This piece joins a standard motor's plain shaft to the sun gear of a planetary gearhead. A fitter must be able to part the two with one tool, from outside.

Heights are from the motor's mounting face:

- Motor shaft: 9.525 mm, ending at 20.6 mm. A slit sleeve on it, 14 mm outside, reaches from 4 to 16 mm and is to be gripped without play.
- Bearing 15 x 28 x 7 from 29 to 36 mm; it locates this piece both ways. A bore circlip holds its outer ring, from 36 to 37.2 mm, with lugs that reach in to 9.9 mm from the axis.
- Sun gear: a 7.02 mm stem, 8.5 mm long, whose collar seats at 38.5 mm.
- Tool access: a 7.5 mm hole square to the axis, at 10 mm height and 12 mm to one side.
- Room: 42 mm across from 3.5 to 26 mm, then 25 mm up to the bearing.
- 1.5 N m peak, reversing, at 6,000 rpm, so it must be balanced.

A set screw would mark the shaft and a key would rattle, so I squeeze the sleeve between two jaws. The hub is turned and reamed from 42CrMo4, which also stands up to a class 12.9 screw.

The clamp disc is 34 mm across and 12 mm long. A 1 mm saw slit parts the jaws, and a cross cut behind them frees them from the neck, so they close on the sleeve and don't bend the bearing seat. The M4 screw lies 12 mm off centre in line with the access hole, with an open seat for its head. At 3.7 N m I estimate a grip of 7 N m, to be tested.

The screw seat and slits take metal from one side, so a flat 2.35 mm deep is milled nearly opposite to balance them.

Ahead lies an 18 mm neck, then the ground 15 mm seat with a circlip groove. The sun's stem is pressed in inside this seat and swells it by about 0.01 mm.

The part in build123d (millimetres):

```python
"""Clamp hub. z = 0 is the clamp disc's rear face, 4 mm ahead of the motor's mounting face, and z rises toward the sun gear; the Z_ heights count from the actuator's rear end, and Z_ADAPTER is the mounting face."""

import math
from build123d import *

COVER_H = 29.5
PLATE_T = 6
BRAKE_HOUSING_L = 34.5
BODY_L = 110
FLANGE_T = 6.5
Z_ENCODER_PLATE = COVER_H
Z_BRAKE_HOUSING = Z_ENCODER_PLATE + PLATE_T
Z_REAR_PLATE = Z_BRAKE_HOUSING + BRAKE_HOUSING_L
Z_BODY = Z_REAR_PLATE + PLATE_T
Z_FLANGE = Z_BODY + BODY_L
Z_ADAPTER = Z_FLANGE + FLANGE_T
LEAD_IN = 0.5
EDGE = 0.3
CLEARANCE = {2.5: 2.7, 3: 3.3, 4: 4.5}
HUB_BEARING = (15, 28, 7)  # 6902
SHAFT_CLIP = {8: (7.6, 0.8, 3.2, 1.5, 1.2), 10: (9.6, 1, 3.3, 1.8, 1.5), 15: (14.3, 1, 2.2, 2.2, 1.2)}  # DIN 471: groove, thickness, lug, back, eye; the 15 has low lugs, which clear the bore circlip round it
CLIP_PLAY = 0.1
ACCESS_X = 12
ACCESS_Z = 10
HUB_D, HUB_CLAMP_L, HUB_NECK_D, HUB_NECK_L, HUB_L = 34, 12, 18, 13, 34.5
SLEEVE_D, SLIT = 14, 1
SAW_D, SAW_STOP = 40, 9  # the slitting saw and where its centre stops
CLAMP_SEAT, CLAMP_SEAT_D = 5, 8  # the screw is class 12.9, at 3.7 N m: the clamp should then hold 7 N m, to be tested
CROSS_CUT_X, SHAFT_ROOM = -3, (10.2, 17.2)  # where the cut behind the jaws ends; the room for the motor shaft's end
BALANCE_FLAT, BALANCE_ANGLE = 2.35, 160  # against the screw's seat and the slits
STEM_D = 7
Z_HUB = Z_ADAPTER + ACCESS_Z - HUB_CLAMP_L / 2
Z_HUB_BEARING = Z_HUB + HUB_CLAMP_L + HUB_NECK_L
DOWN = (Align.CENTER, Align.CENTER, Align.MAX)


def stepped(start, *steps):
    """A turned outline as (diameter, z) points, rising from z = start. Each step is (diameter, z of its end, chamfer at its start, chamfer at its end); a bore's chamfers are negative."""
    points = []
    for d, end, first, last in steps:
        points += [(d - 2 * first, start), (d, start + abs(first))] if first else [(d, start)]
        points += [(d, end - abs(last)), (d - 2 * last, end)] if last else [(d, end)]
        start = end
    return [p for p, before in zip(points, [None] + points) if before is None or math.dist(p, before) > 1e-6]


def section(outside, bore=None):
    """The half section between two turned outlines, to revolve about z."""
    bore = bore or [(0, outside[0][1]), (0, outside[-1][1])]
    with BuildSketch(Plane.XZ) as half:
        Polygon(*[(d / 2, z) for d, z in outside + bore[::-1]], align=None)
    return half.sketch


def groove(inner, outer, z, width):
    """Cuts a ring from z upward out of the piece being built."""
    revolve(section(stepped(z, (outer, z + width, 0, 0)), stepped(z, (inner, z + width, 0, 0))), Axis.Z, mode=Mode.SUBTRACT)


def clip_groove(table, d, z, way):
    """A circlip's groove as (bottom diameter, lower flank, width): the ring lies from the bearing's face at z toward way, and takes thrust on the far flank."""
    bottom, thick = table[d][:2]
    return bottom, z if way > 0 else z - thick - CLIP_PLAY, thick + CLIP_PLAY


def hole(d, depth):
    Cylinder(d / 2, depth, align=DOWN, mode=Mode.SUBTRACT)


HUB_OUTSIDE = stepped(0, (HUB_D, HUB_CLAMP_L, LEAD_IN, LEAD_IN), (HUB_NECK_D, HUB_CLAMP_L + HUB_NECK_L, 0, 0), (HUB_BEARING[0], HUB_L, 0, EDGE))  # the sun's stem swells the bearing seat by 0.01
HUB_BORE = stepped(0, (SLEEVE_D, HUB_CLAMP_L + SLIT / 2, -LEAD_IN, 0), (*SHAFT_ROOM, 0, 0), (STEM_D, HUB_L, -EDGE, -EDGE))
HUB_GROOVE = clip_groove(SHAFT_CLIP, HUB_BEARING[0], Z_HUB_BEARING + HUB_BEARING[2] - Z_HUB, 1)
SAW_Z = HUB_CLAMP_L + SLIT / 2 - SAW_D / 2

with BuildPart() as hub:
    revolve(section(HUB_OUTSIDE, HUB_BORE), Axis.Z)
    bottom, z, width = HUB_GROOVE
    groove(bottom, HUB_D, z, width)
    with Locations((CROSS_CUT_X, 0, HUB_CLAMP_L)):  # a cross cut frees the two jaws from the neck
        Box(HUB_D, HUB_D, SLIT, align=(Align.MIN, Align.CENTER, Align.MIN), mode=Mode.SUBTRACT)
    with BuildSketch(Plane.XZ):  # the slit between the jaws
        with Locations((SAW_STOP + HUB_D / 2, SAW_Z)):
            SlotCenterToCenter(HUB_D, SAW_D)
    extrude(amount=SLIT / 2, both=True, mode=Mode.SUBTRACT)
    with BuildSketch(Plane.XZ.offset(CLAMP_SEAT)):  # an open seat for the screw's head
        with Locations((ACCESS_X + HUB_D / 2, HUB_CLAMP_L / 2)):
            SlotCenterToCenter(HUB_D, CLAMP_SEAT_D)
    extrude(amount=HUB_D / 2, mode=Mode.SUBTRACT)
    with Locations(Pos(ACCESS_X, -HUB_D / 2, HUB_CLAMP_L / 2) * Rot(90, 0, 0)):
        hole(CLEARANCE[4], HUB_D / 2)
        hole(4, HUB_D)
    with Locations(Rot(0, 0, BALANCE_ANGLE) * Pos(HUB_D / 2 - BALANCE_FLAT, 0, 0)):
        Box(HUB_D, HUB_D, HUB_CLAMP_L, align=(Align.MIN, Align.CENTER, Align.MIN), mode=Mode.SUBTRACT)

result = hub.part
```
